Carry the rear bearing of a small servo motor, 40 mm square, close its housing to IP65 and hold its encoder: 100,000 a year. The datum is the joint with the motor's body; angles run anticlockwise from the right, seen from behind. The body offers a 24 mm register, 2.8 deep, and a 2.2 mm peg, 1.5 high, at radius 19.2 and 120°. M3 tie screws with 5.5 mm heads pull at radius 23, 135° and 315°; keys pass at 45° and 225°. The 6 × 19 × 6 bearing spans 1 to 7 mm, under a 27.2 mm retainer with M2 screws at radius 11.5, 60°, 180° and 300°. In front of it turn the shaft, 12.5 mm thick up to 0.2 mm before the joint, and the rotor, 22.1 mm across, which ends 3.5 mm before the joint. At 11.5 mm sit an encoder holder (27.3 mm pilot, M2 screws at radius 15.6, 0°, 108° and 252°, 1.2 mm dowel at radius 15.1, 180°) and a cover with M2.5 screws at ±17 across, ±9.8 up. The bearing brings 49 N radially and 87 N axially, to the rear.

The bearing, the encoder and the body must share one axis, so I want a rigid metal piece with its seats turned true. Die-cast A380 gives the notched outline cheaply; only seats, faces, groove and holes are machined.

A 23.95 mm spigot enters the body's register. The bearing bore is 19.02 mm, with room for retaining compound, and ends on a shoulder with a 14.5 mm opening that stops the outer ring toward the front. Behind it, a 27.4 mm recess takes the retainer and centres the encoder holder. The 87 N push the bearing against the retainer, so its three M2 screws carry them.

Round the spigot runs a groove 1.5 mm wide and 0.8 deep. A 1 mm O-ring in it is squeezed by a fifth. The tie screws sit on low lugs, 2.5 mm from the joint, and the opposite corners are fluted for the keys. Thick spots would turn porous, so eight 3 mm pins core the casting from behind and a ring trough from the front. The outside has 1.4° of draft toward the rear. Only the two flutes taper the other way, by 2.5°, so the front half of the die must form them.

The model, in build123d:

```python
"""Rear bracket."""

from math import cos, radians, sin, tan
from build123d import *

FRAME = 40
BOLT_R = 23  # 40 mm servo flange: two M4 on a 46 circle
CORNER = BOLT_R * cos(radians(45))
MOUNT_AT = [(CORNER, CORNER), (-CORNER, -CORNER)]
TIE_AT = [(-CORNER, CORNER), (CORNER, -CORNER)]
BODY_END = 48
BRACKET_END = 59.5
MOULD_DRAFT = 1
LEAD_IN = 0.3
REAR_BEARING = (6, 19, 6, 10.2)  # 626, fixed
REAR_BEARING_Z = 49
REAR_BORE_D = 19.02
RETAINER_SCREW_R = 11.5
RETAINER_ANGLES = (60, 180, 300)
RETAINER_Z = REAR_BEARING_Z + REAR_BEARING[2]
FLUTE_R = 3.6
FLUTE_FLARE = 10
EDGE_R = 0.5
TIE_HOLE_D = 3.4
SPIGOT_D = 23.95
SPIGOT_H = 2.5
CLOCK_D, CLOCK_H, CLOCK_R, CLOCK_ANGLE = 2.2, 1.5, 19.2, 120  # a peg that clocks the rear bracket
SEAL_D = 31
SEAL_GROOVE_W = 1.5
SEAL_GROOVE_H = 0.8
SEAL_GROOVE_R = (SEAL_D + SEAL_GROOVE_W) / 2 - 0.1
TOP_HALF, SIDE_HALF, WAIST_R, SHOULDER_R = 12.5, 12.9, 19.7, 2.4
BRACKET_L, BRACKET_DRAFT = BRACKET_END - BODY_END, 1.4
LUG_L, LUG_R, TIE_SEAT, TIE_SEAT_D = 5, 3.65, 2.5, 5.7
REAR_FLUTE_R = 3.1
BRACKET_BORE_D, RECESS_D = 14.5, 27.4
TROUGH, TROUGH_DEPTH, CORING_D, CORING_DEPTH = (13, 14.4), 2.4, 3, 6.6  # cored from both faces
CORING_AT = [(x * a, y * b) for a, b in ((8.4, 16.2), (16.4, 4.6)) for x in (-1, 1) for y in (-1, 1)]
COVER_SCREW_AT = [(x * 17, y * 9.8) for x in (-1, 1) for y in (-1, 1)]
HOLDER_SCREW_R = 15.6
HOLDER_ANGLES = (0, 108, 252)
DOWEL_D, DOWEL_DEPTH, DOWEL_R, DOWEL_ANGLES = 1.2, 2, 15.1, (180, 305)
COVER_TAP = (5.6, 6.8)
M2_TAP = (4.6, 5.4)
LOW = (Align.CENTER, Align.CENTER, Align.MIN)


def polar(r, angle):
    return r * cos(radians(angle)), r * sin(radians(angle))


def lean(depth, draft=MOULD_DRAFT):
    """How far a drafted wall moves in over that depth."""
    return depth * tan(radians(draft))


def level(z, sketch):
    return Plane.XY.offset(z) * sketch


def half_section(*points):
    """The section of a round piece, from (radius, z) points."""
    with BuildSketch(Plane.XZ) as section:
        Polygon(*points, align=None)
    return section.sketch


def rounded(width, height, radius, inset=0):
    with BuildSketch() as outline:
        RectangleRounded(width - 2 * inset, height - 2 * inset, radius - inset)
    return outline.sketch


def tapped_hole(d, pitch, depths):
    """A blind tapped hole from z = 0 down, with the tap drill's end."""
    thread, drilled = depths
    core = (d - pitch) / 2
    with BuildPart() as hole:
        revolve(half_section((0, 0), (d / 2, 0), (d / 2, -thread), (core, -thread), (core, -drilled), (0, -drilled - core / tan(radians(59)))))
    return hole.part


def trough_section(radii, depth, face, way, draft):
    """The section of a cast ring groove that goes that way from a face."""
    (inner, outer), slope, mouth, floor = radii, lean(depth + 1, draft), face - way, face + way * depth
    with BuildSketch(Plane.XZ) as section:
        Polygon((inner - slope, mouth), (outer + slope, mouth), (outer, floor), (inner, floor), align=None)
        fillet([v for v in section.vertices() if abs(v.Y - floor) < 0.01], 0.6)
    return section.sketch


def flute_outline(radius, flare=0, reach=8):
    """The two flutes that let a key reach the mounting screws."""
    foot, wall = Vector(polar(radius, 270 - flare)), Vector(polar(reach, -flare))
    with BuildSketch() as flute:
        with BuildLine():
            edge = Polyline(foot, foot + wall, (reach, reach), ((foot + wall).Y, (foot + wall).X), (foot.Y, foot.X))
            RadiusArc(edge @ 0, edge @ 1, radius)
        make_face()
    with BuildSketch() as flutes:
        for place, angle in zip(MOUNT_AT, (0, 180)):
            with Locations(place):
                add(flute.sketch, rotation=angle)
    return flutes.sketch


def cross_outline(inset, fluted=True):
    """The section of bracket and cover: notched for the tie screws, fluted for the mounting screws."""
    half, top, side = FRAME / 2 - inset, TOP_HALF - inset, SIDE_HALF - inset
    with BuildSketch() as outline:
        Polygon((half, half), (-top, half), (-top, side), (-half, side), (-half, -half), (top, -half), (top, -side), (half, -side), align=None)
        fillet([v for v in outline.vertices() if abs(abs(v.X) - half) + abs(abs(v.Y) - side) < 0.01], SHOULDER_R - inset)
        fillet([v for v in outline.vertices() if abs(abs(v.X) - top) + abs(abs(v.Y) - half) < 0.01], 2 * EDGE_R - inset)
        Circle(WAIST_R - inset)
        if fluted:
            add(flute_outline(REAR_FLUTE_R + inset), mode=Mode.SUBTRACT)
            fillet([v for v in outline.vertices() if v.X * v.Y > 0 and max(abs(v.X), abs(v.Y)) > half - 0.01], 2 * EDGE_R - inset)
    return outline.sketch


def bracket_flutes(start, end):
    """The flutes narrow from the body's to the cover's."""
    outline = lambda part: flute_outline(FLUTE_R + (REAR_FLUTE_R - FLUTE_R) * part, FLUTE_FLARE * (1 - part))
    with BuildPart() as flutes:
        for k in range(2):
            loft([level(z, outline(z / BRACKET_L).faces().sort_by(Axis.X)[k]) for z in (start, end)], ruled=True)
    return flutes.part


def bracket_blank(stock=0):
    """The bracket's outside as cast. Stock for machining can be added on both faces; here there is none."""
    lug_w = 2 * LUG_R + 4
    with BuildPart() as blank:
        loft([level(z, cross_outline(lean(z, BRACKET_DRAFT), fluted=False)) for z in (-stock, BRACKET_L + stock)], ruled=True)
        for x, y in TIE_AT:
            inward = 1 - (lug_w / 2 - LUG_R) / CORNER
            loft([Pos(x * inward, y * inward, z) * rounded(lug_w, lug_w, LUG_R, lean(z, BRACKET_DRAFT)) for z in (-stock, LUG_L)], ruled=True)
        add(bracket_flutes(-1, BRACKET_L + 1), mode=Mode.SUBTRACT)
        # Coring, against porosity
        revolve(trough_section(TROUGH, TROUGH_DEPTH, 0, 1, 4), mode=Mode.SUBTRACT)
        with BuildPart(mode=Mode.PRIVATE) as pin:
            Cone(CORING_D / 2 - lean(CORING_DEPTH, 3.5), CORING_D / 2 + lean(1, 3.5), CORING_DEPTH + 1, align=LOW)
            fillet(pin.edges().sort_by(Axis.Z)[0], 0.6)
        with Locations(*[(x, y, BRACKET_L - CORING_DEPTH) for x, y in CORING_AT]):
            add(pin.part, mode=Mode.SUBTRACT)
    return blank.part


shoulder, floor = REAR_BEARING_Z - BODY_END, RETAINER_Z - BODY_END
with BuildPart() as bracket:
    add(bracket_blank())
    with BuildSketch():
        Circle(SEAL_GROOVE_R + SEAL_GROOVE_W / 2)
        Circle(SEAL_GROOVE_R - SEAL_GROOVE_W / 2, mode=Mode.SUBTRACT)
    extrude(amount=SEAL_GROOVE_H, mode=Mode.SUBTRACT)
    revolve(half_section((0, -SPIGOT_H), (SPIGOT_D / 2 - LEAD_IN, -SPIGOT_H), (SPIGOT_D / 2, LEAD_IN - SPIGOT_H), (SPIGOT_D / 2, 0), (0, 0)))
    # Bearing bore, and the recess that centres the encoder
    revolve(half_section((0, -SPIGOT_H), (BRACKET_BORE_D / 2, -SPIGOT_H), (BRACKET_BORE_D / 2, shoulder), (REAR_BORE_D / 2, shoulder),
                         (REAR_BORE_D / 2, floor - LEAD_IN), (REAR_BORE_D / 2 + LEAD_IN, floor), (RECESS_D / 2, floor),
                         (RECESS_D / 2, BRACKET_L - LEAD_IN), (RECESS_D / 2 + LEAD_IN, BRACKET_L), (0, BRACKET_L)), mode=Mode.SUBTRACT)
    with Locations(*[(x, y, LUG_L) for x, y in TIE_AT]):
        CounterBoreHole(TIE_HOLE_D / 2, TIE_SEAT_D / 2, LUG_L - TIE_SEAT, LUG_L)
    with Locations(*[(x, y, BRACKET_L) for x, y in COVER_SCREW_AT]):
        add(tapped_hole(2.5, 0.45, COVER_TAP), mode=Mode.SUBTRACT)
    with Locations(*[(*polar(HOLDER_SCREW_R, a), BRACKET_L) for a in HOLDER_ANGLES], *[(*polar(RETAINER_SCREW_R, a), floor) for a in RETAINER_ANGLES]):
        add(tapped_hole(2, 0.4, M2_TAP), mode=Mode.SUBTRACT)
    with Locations((*polar(DOWEL_R, DOWEL_ANGLES[0]), BRACKET_L)):
        Hole((DOWEL_D + 0.1) / 2, DOWEL_DEPTH)
    with Locations(Pos(*polar(CLOCK_R, CLOCK_ANGLE)) * Rot(X=180)):
        CounterSinkHole((CLOCK_D + 0.1) / 2, CLOCK_D / 2 + LEAD_IN, CLOCK_H + 0.5, 90)

result = bracket.part
```
